A drone's satellite receiver with compass, a puck 50 mm across, 15 mm high and 32 g, must sit high and level, away from the heavy currents in the electronics hold below; 100 brackets a year. With the floor's upper face and the aircraft's middle as datum, the puck's underside belongs 85 mm up and its centre 128 mm forward. The only support is the hold's front wall, which has two M3 threads, 9 and 31 mm up, in bosses whose faces lie 100 mm forward. The battery and its straps behind reach forward to 97 mm. The puck's lead leaves downward from its centre with its 7 × 5 mm plug on, and a touchdown at 4.6 g must not shake it loose.

At touchdown the puck weighs only 0.032 × 9.81 × 4.6 = 1.4 N, so the bracket is as thin as it prints well. It must not disturb the compass either, which rules out steel. PA12, powder printed upright, does both.

It is an open channel 16 mm wide with sides of 1.2 mm. The lower part stands against the wall with a back 3 mm thick, held by two M3 screws that are reached from the open front. Up to 40 mm it deepens from 6 to about 20 mm. Above that it leans forward to the puck's centre, and so stays clear of the battery's straps.

On top is a dish with 50.4 mm inside diameter and a rim 2 mm high, which centres the puck for gluing. Its rear edge lies 101.6 mm forward, behind which the straps still have room. A 10 mm hole in its middle lets the plug drop through into the channel.

CAD program (OpenSCAD, mm):

```openscad
// Receiver bracket. An open channel with a dish, screwed to the hold's front wall.
// The origin lies on the floor's upper face in the aircraft's middle; y points forward and z up.
// The receiver's plug drops through the dish.

$fn = 96;
eps = 0.01;

M3_CLEAR = 3.4;
PRINT_PLAY = 0.2;
HOLD_Y = 92;
HOLD_H = 40;
CROSS_T = 1.6;
WALL = 1.2;
RECEIVER_Y = 128;
RECEIVER_D = 50;
BRACKET_Y = HOLD_Y + 8;
BRACKET_H = 85;
BRACKET_W = 16;
BRACKET_T = 3;
BRACKET_HOLES = [9, 31];
BRACKET_WAY = 10;

foot = BRACKET_HOLES[0] - 5;
under = BRACKET_H - WALL;
dish = RECEIVER_D / 2 + PRINT_PLAY;
back = RECEIVER_Y - BRACKET_WAY;
front = RECEIVER_Y + BRACKET_WAY;

// A side profile (y, z), extruded to a width centred on x = 0.
module across(width, profile) {
    rotate([90, 0, 90])
        linear_extrude(width, center = true)
            polygon(profile);
}

module channel() {
    difference() {
        across(BRACKET_W, [
            [BRACKET_Y, foot],
            [BRACKET_Y + 6, foot],
            [front, under],
            [back, under],
            [BRACKET_Y, HOLD_H]
        ]);
        across(BRACKET_W - 2 * WALL, [
            [BRACKET_Y + BRACKET_T, foot - eps],
            [front + eps, foot - eps],
            [front + eps, under + eps],
            [back + CROSS_T, under + eps],
            [back + CROSS_T, under],
            [BRACKET_Y + BRACKET_T, HOLD_H + 3]
        ]);
        for (z = BRACKET_HOLES)
            translate([0, BRACKET_Y - eps, z])
                rotate([-90, 0, 0])
                    cylinder(d = M3_CLEAR, h = BRACKET_T + 2 * eps);
    }
}

module receiver_dish() {
    translate([0, RECEIVER_Y, 0])
        rotate_extrude()
            polygon([
                [BRACKET_WAY / 2, under],
                [dish + WALL, under],
                [dish + WALL, BRACKET_H + 2],
                [dish + 0.3, BRACKET_H + 2],
                [dish, BRACKET_H + 1.7],
                [dish, BRACKET_H],
                [BRACKET_WAY / 2, BRACKET_H]
            ]);
}

union() {
    channel();
    receiver_dish();
}
```
